One of two arms that reach forward beside the patient's feet, from the rear of a rolling walking frame to a front castor.

Datum: the castor's swivel axis, x backward; z 0 is the top of the castor's pad.

- Castor pad: 90 long, 84 wide, centred on x 0, fixed under the rail.
- Rear socket: steel, 42 wide and 62 high inside, its floor at z 0, its mouth at x 671, open for 300 mm beyond. An M6 set screw in its top, at x 685, holds the rail down on the floor.
- A 36 mm long end cap closes the front; nothing may pass x −90.
- On an uneven floor one castor pushes up with 1,200 N, up to 40 mm ahead of its swivel axis.
- Wet floors and disinfectant.
- 120 a year.

The rail is a cantilever: 1,200 N at 711 mm from the socket's mouth makes 853 Nm. The socket suits 40 × 60 box tube, and standing it on edge puts the 60 mm where it bends. With a 2 mm wall the section modulus is about 6,140 mm³, so the stress is 140 MPa, under S235's 235 MPa.

Mild steel welds straight to the castor pad and the socket, and takes powder coat with the rest of the base. The piece itself is only a saw cut of stock tube.

It is 764 mm long. The front end stands at x −49, 4 mm ahead of the pad, which leaves room for a weld there and for the cap. The rear end goes 44 mm into the socket, where the set screw presses it onto the floor. The 1 mm gap on each side lets it slide in, but over only 44 mm it also lets the front end swing about 33 mm to either side, so a jig must hold the rail in line while it is welded.

The part in FreeCAD (millimetres):

```python
"""Base rail, x backward. The origin is the middle of its front end: x -49, z 30 from the brief's datum.
BASE_FRONT (the cap's tip) and BASE_BACK are measured along the whole frame; add 295 for the brief's x."""

import FreeCAD as App
import Part
from FreeCAD import Vector

BASE_W = 40
BASE_H = 60
BASE_FRONT = -380
BASE_BACK = 420
NOSE = 36
BASE_WALL = 2
BASE_CORNER = 4


def rounded_bar(w, h, corner, length):
    bar = Part.makeBox(length, w, h, Vector(0, -w / 2, -h / 2))
    long_edges = [e for e in bar.Edges if abs(e.CenterOfMass.x - length / 2) < 0.001 and e.BoundBox.XLength > length / 2]
    return bar.makeFillet(corner, long_edges)


def box_section(w, h, wall, corner, length):
    outer = rounded_bar(w, h, corner, length)
    inner = rounded_bar(w - 2 * wall, h - 2 * wall, corner - wall, length)
    return outer.cut(inner)


rail = box_section(BASE_W, BASE_H, BASE_WALL, BASE_CORNER, BASE_BACK - BASE_FRONT - NOSE)

result = rail
Part.show(result)
```
